Mud thrown about an open axle joint must not get straight into the axle tube. We need a guard that turns with the shaft and covers the tube's mouth.

All distances are from the joint centre. The mouth is 75 mm across and starts at 100 mm. The shaft offers a ground seat of 42.1 mm diameter from 90 to 94 mm. On the joint side of the seat, a 45° cone rises to a 67 mm hub that ends near 82 mm. The guard comes on from the tube side, over a 40 mm bar, and is pressed up to the cone.

It may take up the space from 75 to 98 mm, within 105 mm diameter. It sees water, salt and stones but carries no drive. Quantity: 20,000 a year.

A thin disc is enough, since only mud and stones load it. It is blanked and drawn from 1.5 mm DC01 sheet, then electrocoated against salt.

At 91 mm across, it overlaps the 75 mm mouth by 8 mm all round. The rim is turned 6 mm toward the joint, which stiffens the edge and keeps it clear of the tube. A shallow 1 mm step stiffens the disc between sleeve and rim.

The drawn sleeve points toward the tube. Its bore is sized to 42.0 mm, 0.1 mm tight on the seat, and passes freely over the bar. The stretch of 0.1/42 = 0.24% takes this soft steel just past yield, so the grip depends little on the exact fit. The bend at the sleeve's root has a 4.5 mm radius on the side facing the shaft, which lands on the cone and sets the position.

The part in CadQuery (millimetres):

```python
"""Slinger. The origin is on the shaft's axis, 86 mm from the joint centre; Z points toward the tube."""

import cadquery as cq

SEAT_D = 42.1
SLINGER_D = 91
SLINGER_T = 1.5
SLINGER_R = 3
SLINGER_FIT = 0.1
RIM_H, SLEEVE_H, DISH_D, DISH_W, DISH_H, DISH_R = 5.5, 7.5, 64, 5, 1, 6


def outline(corners):
    """A closed sketch through (x, y) corners; a third number rounds that corner."""
    points = [c[:2] for c in corners]
    sketch = cq.Sketch().polygon(points + points[:1])
    for x, y, radius in (c for c in corners if len(c) == 3):
        sketch = sketch.reset().vertices(cq.selectors.NearestToPointSelector((x, y, 0))).fillet(radius)
    return sketch.reset()


def slinger_face(lift):
    """The back (lift 0) or front (lift SLINGER_T) of the slinger, from its sleeve to its rim."""
    bore, rim = (SEAT_D - SLINGER_FIT) / 2 + lift, SLINGER_D / 2 - SLINGER_T + lift
    return [(bore, SLEEVE_H), (bore, lift, SLINGER_R + SLINGER_T - lift), (DISH_D / 2, lift, DISH_R),
            (DISH_D / 2 + DISH_W, lift - DISH_H, DISH_R), (rim, lift - DISH_H, SLINGER_R + lift), (rim, -RIM_H)]


result = (
    cq.Workplane("XZ")
    .placeSketch(outline(slinger_face(SLINGER_T) + slinger_face(0)[::-1]))
    .revolve(360, (0, 0, 0), (0, 1, 0))
)
```
